- Smooth idler that runs on the back of an engine's accessory belt.
- Datum: bearing axis, z = 0 at the bearing's face toward the arm, engine at +z.
- Bearing: 40 mm outside, 12 mm wide, outer ring turning; it must not creep or walk out.
- Belt: 21.4 mm wide, centred on z +8, wanders ±1 mm; may not bend round less than 65 mm diameter.
- Neighbours: arm's beam at z -17; arm's fixed post inside the cup, 15.8 mm in radius up to z -4 and 12 mm from there to the bearing; engine at z +28; a fixed shield of 23.8 mm radius over the bearing, its rim at z +15.2.
- Belt force 420 N with the arm at mid-travel, 530 N at most, on its load stop; belt speed 40 m/s.
- Water, salt and grit, -40 to 100 °C.
- 100,000 a year.

Rim, web and bearing cup are drawn from one 2 mm blank of DC01 steel, which is light and needs no joint. At 76 mm diameter it turns at 10,050 rpm at full belt speed; 65 mm would mean 11,750 rpm and more heat in the bearing.

The rim is 30.5 mm wide. The drawn edge takes 4.5 mm of that as a radius, and the flat that remains runs from z -4 to +21.4. The belt with its wander needs -3.7 to +19.7.

The cup is bored after drawing to 39.97 mm, a press fit on the ring. A lip with a 35 mm hole stops the bearing on one side, and six staked lugs hold it on the other. The cup lies inside the rim, so the belt pulls only 2 mm from the bearing's middle. A black coat protects the outside.

The part in FreeCAD (millimetres):

```python
"""Pulley.

z = 0 is the web's face toward the arm, at z -8.5 from the brief's datum; +z is toward the engine in both.
PULLEY_Z and BEARING_Z are heights above the arm's outer face.
"""

import math

import FreeCAD as App
import Part
from FreeCAD import Vector

STOCK = 0.3
PULLEY_D, PULLEY_W, PULLEY_T, PULLEY_Z, PULLEY_BEND, TRIM_EDGE = 76, 30.5, 2, 21, 2.5, 0.6
CUP_BORE, CUP_BEND, CUP_CORNER, CUP_HOLE = 39.97, 4, 1, 35  # N7 seat of the bearing
STAKES, STAKE_W, STAKE_H = 6, 3, 1  # they hold the outer ring against the cup's lip
BEARING_D = 40
BEARING_W = 12
BEARING_Z = 29.5
BEARING_TOP = BEARING_Z + BEARING_W
CUP_DEPTH = BEARING_TOP - PULLEY_Z

AXIS = Vector(0, 0, 1)


def section(*corners):
    """An outline through (r, z) or (r, z, corner radius); rounded corners are square."""
    points = [Vector(c[0], 0, c[1]) for c in corners]
    edges, ends = [], []
    for i, corner in enumerate(corners):
        point = points[i]
        radius = corner[2] if len(corner) == 3 else 0
        back = (points[i - 1] - point).normalize()
        ahead = (points[(i + 1) % len(points)] - point).normalize()
        start, end = point + back * radius, point + ahead * radius
        if ends:
            edges.append(Part.makeLine(ends[-1][1], start))
        if radius:
            middle = point + (back + ahead) * (radius * (1 - math.sqrt(0.5)))
            edges.append(Part.Arc(start, middle, end).toShape())
        ends.append((start, end))
    edges.append(Part.makeLine(ends[-1][1], ends[0][0]))
    return Part.Face(Part.Wire(edges))


def pulley_faces(width=PULLEY_W, hole=CUP_HOLE):
    """The under and the upper face of the drawn pulley, from its middle outward."""
    rim, cup, t = PULLEY_D / 2, BEARING_D / 2 - STOCK, PULLEY_T
    return ([(hole / 2, CUP_DEPTH), (cup, CUP_DEPTH, CUP_CORNER), (cup, 0, CUP_BEND + t), (rim, 0, PULLEY_BEND + t), (rim, width, TRIM_EDGE)],
            [(hole / 2, CUP_DEPTH + t), (cup + t, CUP_DEPTH + t, CUP_CORNER + t), (cup + t, t, CUP_BEND), (rim - t, t, PULLEY_BEND), (rim - t, width, TRIM_EDGE)])


def stakes(length, z, height):
    """Blocks around the cup's bore, centred on its wall, from z up."""
    block = Part.makeBox(length, STAKE_W, height, Vector(CUP_BORE / 2 - length / 2, -STAKE_W / 2, z))
    return [block.rotated(Vector(0, 0, 0), AXIS, i * 360 / STAKES) for i in range(STAKES)]


staked = True

under, upper = pulley_faces()
pulley = section(*under, *upper[::-1]).revolve(Vector(0, 0, 0), AXIS, 360)
seat = section((0, 0), (CUP_BORE / 2, 0), (CUP_BORE / 2, CUP_DEPTH, 0.4), (0, CUP_DEPTH)).revolve(Vector(0, 0, 0), AXIS, 360)
pulley = pulley.cut(seat).removeSplitter()

if staked:  # each lug is pushed up out of a shallow groove
    stake_z = BEARING_Z - PULLEY_Z - STAKE_H
    groove_h = CUP_BEND + PULLEY_T
    lugs = stakes(2 * STAKE_H, stake_z, STAKE_H)
    grooves = stakes(2 * STAKE_H / 3, stake_z - groove_h, groove_h)
    pulley = pulley.fuse(lugs).removeSplitter().cut(grooves).removeSplitter()

result = pulley
Part.show(result)
```
